On the flank of a disinfection robot hangs a basin, one of 100 a year, in which a mist maker (88 × 150 mm) turns liquid into fog. From the flank, the basin's middle along it and the floor: brackets grip its ends 110 mm ahead and behind, each with M4 screws 27 mm out at 415 and 475 mm, and 47 mm out at 436 and 454 mm. An M16 float valve enters the rear end 80 mm out at 398 mm; M12 fittings enter from the flank, a cable gland at the middle, 474 mm up, and a float switch 75 mm behind, 421 mm up. A mist chamber stands above on a collar at 497 mm. Wheels rise to 198 mm below, steering columns stand 171 mm ahead and 184 mm behind, and nothing may pass the hub caps, 140 mm out.

Disinfectant stands in this basin all day, so it is PVC, which doesn't corrode and can be cemented tight to a floor and a collar. A length of rectangular duct already has the walls, so sawing and drilling finish it.

The duct is 120 × 220 mm with 3 mm walls and 16 mm corners. It fills the space between the brackets and stays 20 mm inside the line of the hub caps. Inside, 114 × 214 mm leaves 64 mm of length beside the mist maker, 52 mm of it at the rear, where the float can ride.

It is 239 mm high, from 258 mm to the collar at 497 mm, and so clears the highest wheel by 60 mm.

Each end has four 4.5 mm holes for its bracket. The rear end also has a 16.5 mm hole for the float valve, and the wall toward the robot has two of 12.3 mm for gland and switch.

The model, in CadQuery:

```python
"""Mist basin, about its own middle, heights from the floor: x runs toward the robot, whose flank is at x = 60, and y toward the rear."""

import cadquery as cq

CLEAR = {3: 3.4, 4: 4.5, 5: 5.5, 6: 6.6, 8: 9.0}  # ISO 273 medium
PORT_D = 16
GLAND_D = 12
POST_SIDE_Z = (445, 535)
TOWER_W, TOWER_L, TOWER_R, TOWER_WALL = 120, 220, 16, 3
TOWER_Z = (258, 497, 503, 829, 837)  # foot, collar, collar, lid, top
ANGLE_HOLES = [(27, -30), (27, 30), (47, -9), (47, 9)]  # the brackets' screws: out from the flank, up from the bracket's middle
FLOAT_AT, MIST_LEAD_Z = (-20, 398), 474
HIGH_LEVEL_AT = (75, 421)  # a float switch on the inner wall, above the slosh, shuts the feed if the float valve sticks


def tower_block(inset=0.0):
    return (
        cq.Workplane("XY", origin=(0, 0, TOWER_Z[0]))
        .rect(TOWER_W - 2 * inset, TOWER_L - 2 * inset)
        .extrude(TOWER_Z[1] - TOWER_Z[0])
        .edges("|Z")
        .fillet(TOWER_R - inset)
    )


def angle_bolts(height):
    return [(TOWER_W / 2 - x, height + z) for x, z in ANGLE_HOLES]


bracket_holes = (
    cq.Workplane("XZ")
    .pushPoints(angle_bolts(POST_SIDE_Z[0]))
    .circle(CLEAR[4] / 2)
    .extrude(TOWER_L / 2, both=True)
)
float_hole = (
    cq.Workplane("XZ", origin=(0, TOWER_L / 2, 0))
    .pushPoints([FLOAT_AT])
    .circle((PORT_D + 0.5) / 2)
    .extrude(TOWER_WALL)
)
gland_holes = (
    cq.Workplane("YZ", origin=(TOWER_W / 2, 0, 0))
    .pushPoints([(0, MIST_LEAD_Z), HIGH_LEVEL_AT])
    .circle((GLAND_D + 0.3) / 2)
    .extrude(-TOWER_WALL)
)

basin = (
    tower_block()
    .cut(tower_block(TOWER_WALL))
    .cut(bracket_holes)
    .cut(float_hole)
    .cut(gland_holes)
)

result = basin
```
